All supplies enter a robot's base through this removable panel, which seals on a gasket round a window 90 mm wide and 24 to 160 mm high, on a flat face at least 123 mm wide and 188 mm high with 38 mm shoulders. Positions are (across from the centre line, positive to the right as seen from outside, height above the base's underside) in mm: fixing screws M4 at (±53, 17), (±53, 90), (±53, 146) and (0, 179); a connector at (0, 64) needing a 66 x 36 opening and M4 screws on 83 x 32; M10 x 1 fittings at (-32, 116), (-12, 116) and (8, 116); an M12 x 1 socket at (31, 116); inside, M4 for a cable post at (-22, 31) and earth at (-39, 98), and M3 for a circuit board at (-36, 143) and (16, 143) and a battery clip at (-2, 108.25). It meets coolant, 10 kPa from inside and tugs on the cable, and 3,000 are needed a year.

Nearly everything here screws into the panel, so its thickness is set by threads. Steel S235 of 4 mm gives M4 more than five turns and the fine-pitch fittings four, without welded bosses.

Pressure is no burden: 10 kPa over 120 x 179 mm is about 215 N, or 31 N for each of the seven fixing screws.

Nine threads would leak if left dry: the connector's four M4, which lie outside its gasket, the M4 for post and earth, and the three M3 all run right through into the sealed space. Their screws and studs must go in with liquid sealant. The M10 fittings and the M12 socket have seals that press on the panel's face.

The outline is 120 mm wide, from 8 to 187 mm high, with the face's 38 mm shoulders, so it overlaps the window by 15 mm at each side for the gasket. The laser cuts the outline, the connector opening and the 4.5 mm fixing holes. The threaded holes are drilled and tapped in a jig. Zinc plating protects the steel and leaves it conductive for the earth screw.

The part in build123d (millimetres):

```python
"""Connector plate, laid flat: x runs across, y is the height above the base's underside, and the outside face is at z = 4."""

import math
from collections import namedtuple
from build123d import *

PITCH = {3: 0.5, 4: 0.7, 5: 0.8, 6: 1, 8: 1.25, 10: 1.5, 12: 1.75}
CLEAR = {3: 3.4, 4: 4.5, 5: 5.5, 6: 6.6, 8: 9, 10: 12}
LEAD_IN = 0.5
FIT = 0.03
CLOCK_SLOT = 0.6  # between the centres of the slot for a clocking dowel
PANEL_HALF = 60
PANEL_Z = (8, 187)
PANEL_R = 38
PANEL_T = 4
RING_LEAD = 30
PANEL_CLIP_SPOT = (-22, 31)
SOCKET_Z, SOCKET_CUT, SOCKET_PITCH = 64, (66, 36), (83, 32)  # rectangular connector, size 10 B
AIR_SPOTS, VENT_SPOT, SIGNAL_SPOT, EARTH_SPOT = [(-32, 116), (-12, 116)], (8, 116), (31, 116), (-39, 98)
BATTERY_AT = (-2, 93)
BATTERY_D = 14.5
CLIP_REACH = 8
BOARD_AT = (-10, 143)
BOARD_PITCH = 52
X, Y, Z = Vector(1, 0, 0), Vector(0, 1, 0), Vector(0, 0, 1)
WAYS = {"+X": X, "-X": -X, "+Y": Y, "-Y": -Y, "+Z": Z, "-Z": -Z}
CENTRE = [(0, 0)]


def across(axis, level):
    """The sketch plane square to an axis; its coordinates are (y, z), (x, z) or (x, y)."""
    return {"X": Plane.YZ.offset(level), "Y": Plane.XZ.offset(-level), "Z": Plane.XY.offset(level)}[axis]


def at(way, level, spot=(0, 0), turn=0):
    """A place on a face that looks that way, with z out of the face."""
    origin = across(way[1], level).from_local_coords(spot)
    return Plane(origin, Y if way[1] == "X" else X, WAYS[way]).location * Rot(0, 0, turn)


def polar(r, angle, centre=(0, 0)):
    return centre[0] + r * math.cos(math.radians(angle)), centre[1] + r * math.sin(math.radians(angle))


def corners_of(w, h, centre=(0, 0)):
    return [(centre[0] + i * w / 2, centre[1] + j * h / 2) for i, j in ((-1, -1), (1, -1), (1, 1), (-1, 1))]


def band(circles, inset=0):
    """The face inside a band laid anticlockwise round circles (u, v, radius): arcs and their tangents."""
    runs, edges = [], []
    for (u, v, r), (p, q, s) in zip(circles, circles[1:] + circles[:1]):
        a = math.degrees(math.atan2(q - v, p - u) - math.acos((r - s) / math.hypot(p - u, q - v)))
        runs.append((Vector(polar(r - inset, a, (u, v))), Vector(polar(s - inset, a, (p, q)))))
    for (a, b), (c, _) in zip(runs, runs[1:] + runs[:1]):
        edges += [Edge.make_line(a, b), Edge.make_tangent_arc(b, b - a, c)]
    return Face(Wire(edges))


def boxed(half, low, high, r_low, r_high, ridge=0):
    """The circles of a rounded rectangle; with a ridge, top and bottom fall away from the middle by that angle."""
    lift, drop = [(half - r) * math.tan(math.radians(ridge)) for r in (r_low, r_high)]
    right = [(half - r_low, low + r_low + lift, r_low), (half - r_high, high - r_high - drop, r_high)]
    left = [(-u, v, r) for u, v, r in right[::-1]]
    return [(0, low + r_low, r_low), *right, (0, high - r_high, r_high), *left] if ridge else right + left


def broken(profile):
    """The corners (r, z) of a turned section; a third figure at a corner is its chamfer."""
    points = []
    for before, corner, after in zip(profile[-1:] + profile[:-1], profile, profile[1:] + profile[:1]):
        here = Vector(corner[:2])
        ends = [here + (Vector(p[:2]) - here).normalized() * corner[2] for p in (before, after)] if len(corner) > 2 else [here]
        points += [(p.X, p.Y) for p in ends]
    return points


def half_section(profile):
    """A turned section, ready to revolve about z."""
    return Face(Wire.make_polygon([(r, 0, z) for r, z in broken(profile)]))


Holes = namedtuple("Holes", "kind way level spots d depth pilots", defaults=[CENTRE])


def places(holes, lift=0):
    """The mouth of each hole, or a place so far above it."""
    return [at(holes.way, holes.level, spot) * Pos(0, 0, lift) for spot in holes.spots]


def hole_tool(kind, d, depth):
    r = d / 2
    wall = [(r, 0), (r, -depth)]
    if kind == "tap":
        core, run_out = (d - PITCH[d]) / 2, depth + 2 * PITCH[d]
        wall += [(core, -depth), (core, -run_out)]
    if kind == "bore":
        wall = [(r + LEAD_IN, 0), (r, -LEAD_IN), (r, -depth)]
    if kind == "cone":
        wall = [(r + depth * math.tan(math.radians(RING_LEAD)), 0), (r, -depth)]
    return Solid.revolve(half_section([(0, 0), *wall, (0, wall[-1][1])]), 360, Axis.Z)


def slot_outlines(holes, inset=0):
    ways = [math.degrees(math.atan2(v - q, u - p)) for (u, v), (p, q) in zip(holes.spots, holes.pilots)]
    return [band([(*polar(side * CLOCK_SLOT / 2, way, spot), (holes.d + FIT) / 2) for side in (-1, 1)], inset) for spot, way in zip(holes.spots, ways)]


def cut_holes(table):
    """Cuts a table of holes in the part that is being built."""
    for holes in table.values():
        if holes.kind == "slot":
            add([Solid.extrude(across(holes.way[1], holes.level) * slot, -holes.depth * WAYS[holes.way]) for slot in slot_outlines(holes)], mode=Mode.SUBTRACT)
        else:
            tool = hole_tool(holes.kind, holes.d, holes.depth)
            add([place * tool for place in places(holes)], mode=Mode.SUBTRACT)


PANEL_SPOTS = [(x, z) for x in (-53, 53) for z in (17, 90, 146)] + [(0, 179)]


def pierced(face, *patterns):
    """A face with patterns (spots, diameter) of round holes."""
    with BuildSketch() as sketch:
        add(face)
        for spots, d in patterns:
            with Locations(*spots):
                Circle(d / 2, mode=Mode.SUBTRACT)
    return sketch.face()


PANEL_SHAPE = boxed(PANEL_HALF, *PANEL_Z, 6, PANEL_R)
BOARD_SPOTS = [(BOARD_AT[0] + side * BOARD_PITCH / 2, BOARD_AT[1]) for side in (-1, 1)]
PANEL_HOLES = {"socket screws": Holes("tap through", "+Z", PANEL_T, corners_of(*SOCKET_PITCH, (0, SOCKET_Z)), 4, PANEL_T),
               "earth screw": Holes("tap through", "+Z", PANEL_T, [EARTH_SPOT], 4, PANEL_T),
               "clamp post": Holes("tap through", "+Z", PANEL_T, [PANEL_CLIP_SPOT], 4, PANEL_T),
               "standoffs": Holes("tap through", "+Z", PANEL_T, BOARD_SPOTS, 3, PANEL_T),
               "battery clip": Holes("tap through", "+Z", PANEL_T, [(BATTERY_AT[0], BATTERY_AT[1] + BATTERY_D / 2 + CLIP_REACH)], 3, PANEL_T),
               "air ports": Holes("tap fine", "+Z", PANEL_T, AIR_SPOTS, 10, PANEL_T),
               "relief valve": Holes("tap fine", "+Z", PANEL_T, [VENT_SPOT], 10, PANEL_T),
               "signal socket": Holes("tap fine", "+Z", PANEL_T, [SIGNAL_SPOT], 12, PANEL_T)}


def panel_outline():
    with BuildSketch() as panel:
        add(band(PANEL_SHAPE))
        with Locations((0, SOCKET_Z)):
            RectangleRounded(*SOCKET_CUT, 3, mode=Mode.SUBTRACT)
    return pierced(panel.face(), (PANEL_SPOTS, CLEAR[4]))


outline = panel_outline()
thickness = PANEL_T
holes = PANEL_HOLES

with BuildPart() as piece:
    extrude(outline, amount=thickness, dir=Z)
    cut_holes(holes)

result = piece.part
```
